A control servo has to come out of an aircraft's wing or tail from below, together with the panel that closes its bay. Taking the panel's outer face under the middle of the servo as datum (x along the shaft, mm), the servo's body is 38 × 40 × 20 along x, y and z; its lugs bear at x 9 and have holes 48 × 10 apart for 2.9 mm screws; its shaft is at y 10 in the aircraft's left half and at y -10 in its right half, and a 3 mm thick arm at x 23 to 26 swings out through the panel, pulling a rod with up to 140 N, 25 mm from the shaft. The frame in the skin has an opening of 70.6 × 64.6 with 5.5 corner radii, centred at x 3, with a ledge 2 mm deep that is open over 52 × 61, and pilots for 2.2 mm screws at x -27.5 and 33.5, y ±24. It is out in the weather; 240 a year.

Making the panel itself the servo's mount means that four screws free both, once the rod is off its arm. Plate, lugs and ribs are one powder print in PA12, painted.

The plate is 70 × 64 × 2 mm and lies flush in the frame, with 0.3 mm of play all round. Two lugs rise 20 mm from it, as high as the servo, and stay inside the ledge's 61 mm opening. Each is 10 mm thick along the screws and 8.2 mm wide. Half of the rod's pull, 70 N at 10 mm above the plate, bends a lug with 700 / 112 = 6 MPa. The rod runs 20 mm beside the lugs' faces, which adds about 4 MPa; nylon bears far more.

A plain plate would be too weak. The rod pulls 14 mm outside the middle of its thickness, which loads each of its screws with 140 × 14 / 48 / 2 = 20 N. At each end of the arm's slot only 7 mm of plate lead on to the screws at x 33.5, 9 mm away, and would bend with 180 / 4.7 = 38 MPa; PA12 breaks at about 48 MPa, and this load reverses. So two ribs stand on its inner face, 2 mm thick and 7 mm high, at y ±28 to ±30 from x -21 to 27. They are joined to the lugs, and low enough for the servo's lead to pass over them. They clear the ledge's opening by 0.5 mm at each side, and their ends are rounded to pass its corners. The most that is left is at their ends, 6.5 mm from the screws, where 9.5 mm of plate bend with 130 / 6.3 = about 21 MPa, less than half of what breaks PA12.

The servo's screws cut their own threads in 2.3 mm holes. A slot of 50 × 5 mm suits both places of the shaft, and lets the arm swing with 1 mm free on each side. The plate's own screw holes are 2.6 mm.

CAD program (build123d, mm):

```python
"""Servo hatch."""

from build123d import *

TRIM_R = 5.5  # the plate's corners, as in the frame's opening
SMALL_TAPPING = 2.2
TAPPING = 2.9
HATCH_T, HATCH_FROM, HATCH_TO, HATCH_HALF, HATCH_SCREWS = 2, -32, 38, 32, ((-27.5, 33.5), 24)
SERVO_L = 40
SERVO_W = 20
SERVO_HOLES = (48, 10)
SERVO_SHAFT_Y = 10
SERVO_LUG_X = 9
ARM_X = 23
ARM_T = 3
RIB_FROM, RIB_TO, RIB_Y, RIB_T, RIB_H = -21, 27, 29, 2, 7  # inside the ledge's opening, and under the servo's lead
SEATED = (Align.CENTER, Align.CENTER, Align.MIN)


def corners(x, y):
    return [(a * x, b * y) for a in (1, -1) for b in (1, -1)]


def rounded_box(w, l, h, radius, edge=0):
    with BuildPart() as part:
        with BuildSketch():
            RectangleRounded(w, l, radius)
        extrude(amount=h)
        if edge:
            fillet(part.edges().group_by(Axis.Z)[-1], edge)
    return part.part


def rod(start, end, d):
    start, end = Vector(start), Vector(end)
    return Solid.make_cylinder(d / 2, (end - start).length, Plane(start, z_dir=end - start))


HATCH_HOLES = [(x, s * HATCH_SCREWS[1]) for x in HATCH_SCREWS[0] for s in (1, -1)]

with BuildPart() as hatch:
    with Locations(((HATCH_FROM + HATCH_TO) / 2, 0)):
        add(rounded_box(HATCH_TO - HATCH_FROM, 2 * HATCH_HALF, HATCH_T, TRIM_R))
    with Locations(*[(SERVO_LUG_X - 5, s * (SERVO_L / 2 + 4.4), HATCH_T) for s in (1, -1)]):
        Box(10, 8.2, SERVO_W, align=SEATED)
    # two ribs stiffen the plate past the ends of the arm's slot; their round ends pass the corners of the frame's opening
    with BuildSketch(Plane.XY.offset(HATCH_T)):
        with Locations(*[((RIB_FROM + RIB_TO) / 2, s * RIB_Y) for s in (1, -1)]):
            SlotOverall(RIB_TO - RIB_FROM, RIB_T)
    extrude(amount=RIB_H)
    for y, z in corners(SERVO_HOLES[0] / 2, SERVO_HOLES[1] / 2):
        add(rod((-5, y, HATCH_T + SERVO_W / 2 + z), (SERVO_LUG_X, y, HATCH_T + SERVO_W / 2 + z), 0.8 * TAPPING), mode=Mode.SUBTRACT)
    with BuildSketch():
        with Locations((ARM_X + ARM_T / 2, 0)):
            SlotOverall(2 * SERVO_SHAFT_Y + 30, ARM_T + 2, rotation=90)
        with Locations(*HATCH_HOLES):
            Circle(SMALL_TAPPING / 2 + 0.2)
    extrude(amount=HATCH_T, mode=Mode.SUBTRACT)

result = hatch.part
```
